- A servo hangs on a screwed cover in an aircraft's lower skin. This part backs the skin round that opening and takes the cover's screws.
- Datum: centre of the opening, which is 61.8 × 64.8 mm in ASA skin 0.8 mm thick.
- Cover: 61 × 64 × 1 mm, held by four M2 × 5 screws at 51 × 54 mm.
- The servo with its lugs and arm goes in through the frame and needs 44 × 43 mm clear. Only the lugs, near mid-height, are 44 mm across; the case is 30 mm wide, so the corners may be round.
- At stall the servo pulls with 69 N along the skin.
- The cover comes off for every servo change, so the threads must last.
- Four an aircraft, 160 a year.

Threads that are used again and again cannot sit in 0.8 mm of ASA. A glued ring of phenolic laminate holds tapped M2 and bonds to the skin. At 4 mm thick it uses all the thread that an M2 × 5 offers below the 1 mm cover.

The ring is 71 × 74 mm outside, so a lip of about 4.6 mm laps the skin all round. That is some 1,200 mm² of glue, and 69 N gives it only 0.06 MPa.

Inside it is 47 × 50 mm, which passes the servo with 3 mm to spare. The inner corners have a 10 mm radius. This matters: with square corners the screw holes would keep under 2 mm of material, and with the radius they keep 6 mm.

The outline is routed, inside and out, as a laser would char the phenolic resin and give off poisonous fumes; the four holes are drilled in a jig and tapped.

The model, in CadQuery:

```python
"""Cover frame. The origin is at mid-thickness, under the axis of the servo's arm; the opening's centre lies at x = -7.5, y = 18."""

import cadquery as cq

COVER, COVER_AT, COVER_PITCH, COVER_LIP, COVER_FRAME_T = (61, 64, 1), (-7.5, 18), (51, 54), 5, 4

window = (
    cq.Workplane("XY", origin=(*COVER_AT, 0))
    .box(47, 50, COVER_FRAME_T)
    .edges("|Z")
    .fillet(10)
)

ring = (
    cq.Workplane("XY", origin=(*COVER_AT, 0))
    .box(COVER[0] + 2 * COVER_LIP, COVER[1] + 2 * COVER_LIP, COVER_FRAME_T)
    .edges("|Z")
    .fillet(5)
    .cut(window)
    .faces(">Z")
    .workplane(origin=(*COVER_AT, 0))
    .rarray(*COVER_PITCH, 2, 2)
    .hole(2)
)

result = ring
```
